This is the left half of a robot's upper locker door, part of its outer skin.

Datum: tower axis at the floor; x back, y right, z up.
- Skin in plan: |x/a|^3.2 + |y/b|^3.2 = 1, with a/b 226/230 at z 590, 213/229 at 720, 199/226 at 830, 184/221 at 900, 168/214 at 945; above z 925 the front turns in further, with the head, by about 3 mm at the top edge beside the notch
- Edges: z 602 to 940; y −1.5; rear edge x −84 at the foot, −71.5 at z 836, −113 from z 915. The head's chin needs a notch from z 911, 69 mm from the centre, widening to 93
- Steel carrier, facing 45 degrees outward; 3.9 mm holes at (−153, −151, 828), (−120, −184, 828), (−134, −170, 760), (−120, −184, 760)
- Keeper: 6 mm upright pin at (−206, −22), top at z 617, met on closing by a leaf that moves back and right, about 60 degrees from the x axis
- A fixed lip, 4.5 mm under the skin at the leaf's foot, up to z 608
- Pulls to 38 N at the free edge
- 2,000 a year

The skin curves both ways and must match its neighbours on every robot, which calls for a mould. ABS with a 3 mm wall suits it, and leaves 1.5 mm to the lip at the foot. A push from outside ends on that lip.

The carrier holds the leaf at its corner only, so the free edge would flap. Two upright ribs, with their draft 1.5 to 2 mm thick and about 9.5 high, stiffen the wall. A fork at z 612 slides round the keeper pin as the door shuts. Its fingers are 2.2 mm thick and leave the pin 0.4 mm on the side toward the leaf's corner and 1.2 mm on the side toward the free edge. On that side the mouth flares, because the pin comes in about 15 degrees aslant, and so that a leaf slightly out of place still finds the pin. The fork then takes a pull or a push on the free edge.

Four cored bosses reach in to the carrier for 3.5 mm tapping screws. Bosses, ribs and fork all point the same way, 45 degrees across the corner, so they leave the mould in one direction.

CAD program (build123d, mm):

```python
"""Upper left leaf."""

import functools
import math
from collections import namedtuple
from build123d import *

WALL = 3
DOOR_GAP = 3
TOWER = [(0, 257, 259, 235), (90, 255, 259, 234), (250, 252, 258, 232), (420, 241, 256, 231), (590, 226, 252, 230), (720, 213, 247, 229), (830, 199, 241, 226),
         (900, 184, 235, 221), (945, 168, 230, 214), (1000, 140, 222, 203), (1100, 70, 205, 180)]  # height, nose, tail, half width
FULL_FRONT, FULL_REAR = 3.2, 4.2  # how square the plan is: 2 is an ellipse
STATIONS = 24  # points on half a section
SLOPE = 26
HEAD = Plane((-32, 0, 1024), (math.cos(math.radians(SLOPE)), 0, math.sin(math.radians(SLOPE))), (-math.sin(math.radians(SLOPE)), 0, math.cos(math.radians(SLOPE))))  # the head's top, under the bezel
SCREEN = (115, 114, 175, 3.9)  # to its lower edge, to its upper edge, half width, fullness
CROWN = (129, 124, 186, 3.9)  # where the head turns down from the screen
HEAD_SEAM, BRIM = 29, 57  # below the head's top
BRIM_TOP, BRIM_FOOT = (175, 168, 200, 3.9), (190, 175, 208, 3.9)
NECK_TOP, NECK_FOOT = (190, 156, 178, 3.6), (200, 219, 193, 3.8)
NECK_TOP_DEPTH, NECK_FOOT_Z = 69, 866
SHOULDER_Z, SHOULDER_KNEE, SHOULDER_TIP = 850, 30, (-48, 930)
ROUNDS = (14, 14, 9, 9, 12, 20)  # shoulder, neck's foot, neck's top, brim's foot, brim's top, crown


def ease(value, start, end):
    t = min(max((value - start) / (end - start), 0), 1)
    return t * t * (3 - 2 * t)


def tower_row(z):
    """Nose, tail and half width at a height, on smooth curves through the rows."""
    k = max(i for i in range(len(TOWER) - 1) if i == 0 or TOWER[i][0] <= z)
    before, a, b, after = TOWER[max(k - 1, 0)], TOWER[k], TOWER[k + 1], TOWER[min(k + 2, len(TOWER) - 1)]
    h = b[0] - a[0]
    t = (z - a[0]) / h
    return [(1 + 2 * t) * (1 - t) ** 2 * a[i] + t * t * (3 - 2 * t) * b[i] + h * t * (1 - t) * ((1 - t) * (b[i] - before[i]) / (b[0] - before[0]) - t * (after[i] - a[i]) / (after[0] - a[0])) for i in (1, 2, 3)]


def plan_point(station, nose, tail, half, full=None):
    """A point of a rounded plan: station 0 is its nose, STATIONS its tail, by way of the left side."""
    c, s = -math.cos(math.pi * station / STATIONS), math.sin(math.pi * station / STATIONS)
    n = full or (FULL_FRONT if c < 0 else FULL_REAR)
    q = (abs(c) ** n + abs(s) ** n) ** (-1 / n)
    return Vector((nose if c < 0 else tail) * c * q, -half * s * q)


def tower_line(height):
    """Half a section that lies on the tower, at a height that may change along x."""
    points = []
    for station in range(STATIONS + 1):
        z = height(0)
        for _ in range(12):
            point = plan_point(station, *tower_row(z))
            z = (z + height(point.X)) / 2
        points.append(plan_point(station, *tower_row(z)) + Vector(0, 0, z))
    return points


def head_line(depth, plan):
    return [HEAD.from_local_coords(plan_point(station, *plan) - Vector(0, 0, depth)) for station in range(STATIONS + 1)]


def under_screen(depth, x):
    return HEAD.origin.Z + (x - HEAD.origin.X) * math.tan(math.radians(SLOPE)) - depth / math.cos(math.radians(SLOPE))


def shoulder_height(x):
    """Level at the back, climbing to the tip of the notch, and from there down to the nose with the head."""
    climb = SHOULDER_Z + (SHOULDER_KNEE - x) * (SHOULDER_TIP[1] - SHOULDER_Z) / (SHOULDER_KNEE - SHOULDER_TIP[0])
    fall = SHOULDER_TIP[1] + (x - SHOULDER_TIP[0]) * math.tan(math.radians(SLOPE))
    rear = (SHOULDER_Z + climb + math.hypot(SHOULDER_Z - climb, 12)) / 2
    return (rear + fall - math.hypot(rear - fall, 12)) / 2


@functools.cache
def skin_lines():
    """The sections of the whole outside, from the floor to the screen."""
    def blend(front, rear, start, end):
        return [a + (b - a) * ease(a.X, start, end) for a, b in zip(front, rear)]

    def graded(a, b):
        growth = max((b - a).length / 14, 1) ** (1 / 3)
        steps = [growth**k for k in (0, 1, 2, 3, 3, 2, 1, 0)]
        return [a + (b - a) * sum(steps[:k]) / sum(steps) for k in range(1, 8)]

    notch = (SHOULDER_TIP[0] - 27, SHOULDER_KNEE - 8)
    lines = [tower_line(lambda x: z) for z in range(10, 720, 70)]
    lines += [tower_line(lambda x: 710 + share * (shoulder_height(x) - 710)) for share in (0.25, 0.45, 0.62, 0.75, 0.84)]
    foot = [plan_point(station, *NECK_FOOT) for station in range(STATIONS + 1)]
    corners = [tower_line(lambda x: shoulder_height(x) - 40), tower_line(shoulder_height),
               blend(tower_line(lambda x: shoulder_height(x) + 7), [p + Vector(0, 0, shoulder_height(p.X + 8) + NECK_FOOT_Z - SHOULDER_Z) for p in foot], *notch),
               blend(tower_line(lambda x: under_screen(BRIM - 3, x)), head_line(NECK_TOP_DEPTH, NECK_TOP), *notch),
               blend(tower_line(lambda x: under_screen(BRIM - 11, x)), head_line(BRIM, BRIM_FOOT), *notch),
               blend(tower_line(lambda x: under_screen(HEAD_SEAM - 2, x)), head_line(HEAD_SEAM - 2, BRIM_TOP), *notch),
               head_line(0, CROWN), head_line(0, SCREEN)]
    for before, corner, after, size in zip(corners, corners[1:], corners[2:], ROUNDS):
        ends = [[c + (p - c) * min(size / (p - c).length, 0.34) for p, c in zip(line, corner)] for line in (before, after)]
        if corner is not corners[1]:
            lines += zip(*[graded(a, b) for a, b in zip(last, ends[0])]) if corner is corners[3] else [[(a + b) / 2 for a, b in zip(last, ends[0])]]
        lines += [[a * (1 - t) ** 2 + c * 2 * t * (1 - t) + b * t * t for a, c, b in zip(ends[0], corner, ends[1])] for t in (0, 0.33, 0.67, 1)]
        last = ends[1]
    return lines + [[a + (b - a) * t for a, b in zip(last, corners[-1])] for t in (0.35, 0.7, 1)]


def inward(lines, depth):
    """The same sections, moved square to the surface."""
    moved = []
    for k, line in enumerate(lines):
        row = [Vector(line[1].X, -line[1].Y, line[1].Z), *line, Vector(line[-2].X, -line[-2].Y, line[-2].Z)]
        ups = [sum((v.normalized() for v in (lines[min(k + 1, len(lines) - 1)][i] - p, p - lines[max(k - 1, 0)][i]) if v.length), Vector()) for i, p in enumerate(line)]
        moved.append([p + up.cross((row[i + 2] - p).normalized() + (p - row[i]).normalized()).normalized() * depth for i, (p, up) in enumerate(zip(line, ups))])
    return moved


def closed(line):
    """A whole section from its left half."""
    points = line[::-1] + [Vector(p.X, -p.Y, p.Z) for p in line[1:-1]]
    return Wire([Edge.make_spline(points, periodic=True, parameters=list(range(len(points) + 1)))])


def drum(rows):
    """A solid through level sections of the tower: (height, how far inside the skin)."""
    return Solid.make_loft([closed([plan_point(k, *[size - inset for size in tower_row(z)]) + Vector(0, 0, z) for k in range(STATIONS + 1)]) for z, inset in rows])


@functools.cache
def skin(depth=0):
    """The body of the robot as one solid, or what lies so deep inside it."""
    lines = inward(skin_lines(), depth)
    lines[0] = [Vector(p.X, p.Y, 10 - depth) for p in lines[0]]
    lines[-1] = head_line(depth, SCREEN)
    return Solid.make_loft([closed(line) for line in lines])


SLIT_Z = (229, 253)
BAND_Z = (580, 599)
KEEPER_AT = Vector(-206, 22)
KEEPER = (6, 50)
HOOK_Z = {"lower": 572.5, "upper": 612}
HOOK = (22, 2.2, 12, 4.5)  # wide, thick, how far its fingers pass the pin, and how much its mouth flares
RIB = (1.3, 8)  # how thin where its draft starts, by the carrier, and how high where the skin faces ahead or aside; at the corner it is higher
DOOR_TOP = 940
DOOR_SEAM = [(-101, 253), (-70, 836), (-111, 915), (-112, 970)]  # x and z of the gap beside the leaves
CHIN = (66, 914, 88)  # half width at its foot, its foot, half width at the doors' top
BASE_Z, BASE_T = 100, 5
BASE_TOP = BASE_Z + BASE_T
PILLAR_L, DECK_T = 88, 3
DECK_Z = BASE_TOP + PILLAR_L
DECK_TOP = DECK_Z + DECK_T
PLATE_T = 3
LOWER_DRIVE_Z, UPPER_DRIVE_Z, UPPER_DRIVE_X = DECK_TOP + PILLAR_L + PLATE_T, 884, 58
LEVELS = {"lower": Pos(0, 0, LOWER_DRIVE_Z), "upper": Pos(UPPER_DRIVE_X, 0, UPPER_DRIVE_Z) * Rot(180, 0, 0)}  # z of a drive points at its locker
TAPPING_BOSS = 7
TAPPING_PILOT = 2.9
CORNER = Plane((0, 0, 0), (1, 1, 0), (-1, 1, 0))  # x across the leaf's corner, z out through it
CARRIER_FACE = 256
CARRIER_MID = -19
CARRIER_SCREWS = [(-23, 56), (23, 56), (3, 124), (23, 124)]  # from the flange's middle, and how far from the drive plate, for this leaf downward: each has a boss of 9 or more before it


def outline(*corners):
    """A flat polygon; a corner's third number rounds it."""
    with BuildSketch() as sketch:
        Polygon(*[corner[:2] for corner in corners], align=None)
        for x, y, radius in (corner for corner in corners if len(corner) > 2):
            fillet(sketch.vertices().sort_by_distance((x, y, 0))[0], radius)
    return sketch.face()


def block(plane, corners, start, end):
    return Solid.extrude(plane.offset(start) * outline(*corners), plane.z_dir * (end - start))


def pad(plane, length, width, radius, depth, draft=2):
    """A rounded block that widens from its face on the plane."""
    grow = depth * math.tan(math.radians(draft))
    faces = [plane.offset(z) * outline(*[(i * (length / 2 + g), j * (width / 2 + g), radius + g)[:3 if radius else 2] for i, j in ((-1, -1), (1, -1), (1, 1), (-1, 1))]) for z, g in ((0, 0), (depth, grow))]
    return Solid.make_loft([face.outer_wire() for face in faces], ruled=True)


def boss(point, way, diameter, length, hole=0, seat=None):
    """A drafted boss from its end face toward the wall, cored all the way; seat is the diameter and depth for an insert."""
    plane = Plane(point, z_dir=way)
    cone = Solid.make_cone(diameter / 2, diameter / 2 + length * math.tan(math.radians(1)), length, plane)
    if hole:
        cone = cone.cut(Solid.make_cone(hole / 2, hole / 2 - length * math.tan(math.radians(0.6)), length, plane))
    return cone.cut(pin(point, way, *seat)) if seat else cone


def pin(point, way, diameter, length):
    return Solid.make_cylinder(diameter / 2, length, Plane(point, z_dir=way))


def at(point, z_dir=(0, 0, 1), x_dir=None):
    return Plane(origin=point, x_dir=x_dir, z_dir=z_dir).location


def carrier_screws(side):
    """Where the leaf's bosses meet the carrier, and the way out through the leaf."""
    points = [CORNER.x_dir * (CARRIER_MID + x) + CORNER.z_dir * CARRIER_FACE + Vector(0, 0, z) for x, z in CARRIER_SCREWS]
    return [at((p.X, side * p.Y, p.Z), (-1, side, 0)) for p in points]


Form = namedtuple("Form", "body region room openings", defaults=[()])  # a cover is the part of a body that lies in a region, less its room and its openings
UP = (0, 0, 1)


def shell(form):
    with BuildPart() as cover:
        add(form.body)
        add(form.region, mode=Mode.INTERSECT)
        add([form.room, *form.openings], mode=Mode.SUBTRACT)
    return cover.part


def door_seam(z, shift):
    (x0, z0), (x1, z1) = next(pair for pair in zip(DOOR_SEAM, DOOR_SEAM[1:]) if z <= pair[1][1])
    return x0 + (x1 - x0) * (z - z0) / (z1 - z0) + shift, z


def seam_bends(shift):
    return [(DOOR_SEAM[1][0] + shift, DOOR_SEAM[1][1], 70), (DOOR_SEAM[2][0] + shift, DOOR_SEAM[2][1], 50)]


def chin(gap):
    foot, z, top = CHIN
    slope = (top - foot) / (DOOR_TOP - z)
    half = [(foot + gap, z - gap, 10 + gap), (foot + gap + slope * 50, z - gap + 50)]
    return block(Plane.YZ, [*half, *[(-y, *rest) for y, *rest in half[::-1]]], -300, -118)


def rib(plane, length):
    """A drafted rib along x of the plane, from there out into the wall."""
    return pad(plane, length, RIB[0], 0, 40, 0.55)


def under_ribs():
    return drum([(z, WALL + RIB[1]) for z in range(90, 950, 70)])


def leaf_hook(level):
    """A fork on the left leaf. It slides onto its pin as the leaf shuts, and then takes a pull or a push on the free end."""
    (width, thick, reach, flare), r = HOOK, KEEPER[0] / 2 + 0.4
    middle = Plane((KEEPER_AT.X, -KEEPER_AT.Y, HOOK_Z[level]), Vector(1, -1, 0), UP)  # y points in from the leaf
    mouth = [(r + 0.25, reach + 1), (r, -r, r - 0.1), (-r, -r, r - 0.1), (-r - flare, reach + 1)]
    return pad(Plane(middle.from_local_coords((0, reach, 0)), middle.x_dir, -middle.y_dir), width, thick, 0, 56, 0.55).cut(block(middle, mouth, -5, 5))


@functools.cache
def leaf_form(level):
    edge = -DOOR_GAP / 2
    if level == "lower":
        low, high = SLIT_Z[1], BAND_Z[0] - DOOR_GAP
        region = block(Plane.XZ, [(-300, low), door_seam(low, edge), door_seam(high, edge), (-300, high)], -edge, 300)
    else:
        low = BAND_Z[1] + DOOR_GAP
        region = block(Plane.XZ, [(-300, low), door_seam(low, edge), *seam_bends(edge), door_seam(DOOR_TOP, edge), (-300, DOOR_TOP)], -edge, 300).cut(chin(DOOR_GAP))
    seats = [Plane(LEVELS[level] * place) for place in carrier_screws(-1 if level == "lower" else 1)]
    bosses = [boss(seat.origin, seat.z_dir, TAPPING_BOSS, 45, TAPPING_PILOT) for seat in seats]
    foot, end = sorted((seats[0].origin.Z, HOOK_Z[level] + (-15 if level == "lower" else 10)))
    ribs = [rib(Plane(Vector(seat.origin.X, seat.origin.Y, (foot + end) / 2) + seat.z_dir * 2, UP, seat.z_dir), end - foot) for seat in seats[:2]]
    ribs = Compound(ribs).cut(under_ribs(), *[pin(seat.origin, seat.z_dir, TAPPING_BOSS - 1.5, 45) for seat in seats]).solids()
    return Form(skin(), region, skin(WALL).cut(*bosses, *ribs, leaf_hook(level)))


@functools.cache
def make_upper_left_leaf():
    return shell(leaf_form("upper"))


result = make_upper_left_leaf()
```
